In a jaw crusher, each jaw's upper wear die is held by its dovetailed top end. Three short tightening wedges push toward that end, and this part passes their push on to the die over its full width. Here x counts out from the die's seat, and z up along it.

- The die's end slopes at 20 degrees: it lies at z = -35 mm on the seat and falls away outward. The die is 1230 mm wide.
- The tightening wedges are 150 mm long, at the middle and 330 mm to either side. Their undersides lie at z = -4 mm, and must not wander sideways.
- Each has a nose in front, from x = 45 mm, that keeps this part from being squeezed out.
- Each pushes with up to 30 kN: 20.5 kN of bolt pull / (2 x sin 20°).
- Dust and hard knocks.
- 48 a year.

The die should be held along its whole end and not at three spots, so this is a single bar, 1220 mm long. It is milled from C45 flat bar and phosphated.

Its lower flank has the die's 20 degrees. It grows from 38 to 53 mm high going outward, and so overlaps the die and draws it onto its seat. With 3 x 30 = 90 kN from above, that pull is up to 90 x tan 20° = 33 kN. The same slope tries to squeeze the bar outward, so its front face stops at x = 45 mm, behind the three noses.

The back stands 3 mm off the seat. If it touched there, the bar would bottom before the flank was tight.

Three recesses, 150.4 mm long and 6 mm deep, take the tightening wedges. With 0.2 mm at each end they can slide in as their bolts are drawn up, but not sideways.

The model, in CadQuery:

```python
"""Upper wedge. Spreads the push of three tightening wedges along the die's dovetail."""

import math
import cadquery as cq

DOVETAIL = 20
CLAMP_HALF = 35
CLAMP_T = 62
JAW_BOLT_Y = (-330, 0, 330)
TIGHTENER_LONG = 150
UPPER_WEDGE_T = 45
UPPER_WEDGE_TOP = -4
FACE_HALF = 610
EDGE_BREAK = 0.25  # ground by hand on the cut edges of pieces that are too long to tumble


def flare(x):
    """Half the width of a die wedge at x from the seat."""
    return CLAMP_HALF + x * math.tan(math.radians(DOVETAIL))


def upper_wedge_seats():
    """From and to, along y, of the recesses in which the tightening wedges lie."""
    return [(y - TIGHTENER_LONG / 2 - 0.2, y + TIGHTENER_LONG / 2 + 0.2) for y in JAW_BOLT_Y]


top = UPPER_WEDGE_TOP + 6
wedge = (
    cq.Workplane("XZ")
    .polyline([(3, -flare(3)), (UPPER_WEDGE_T, -flare(UPPER_WEDGE_T)), (UPPER_WEDGE_T, top), (3, top)])
    .close()
    .extrude(FACE_HALF, both=True)
    .edges("|Y")
    .chamfer(2 * EDGE_BREAK)
)
for y0, y1 in upper_wedge_seats():
    seat = cq.Workplane("XY", origin=(0, y0, UPPER_WEDGE_TOP)).box(
        CLAMP_T, y1 - y0, top - UPPER_WEDGE_TOP, centered=False
    )
    wedge = wedge.cut(seat)

result = wedge
```
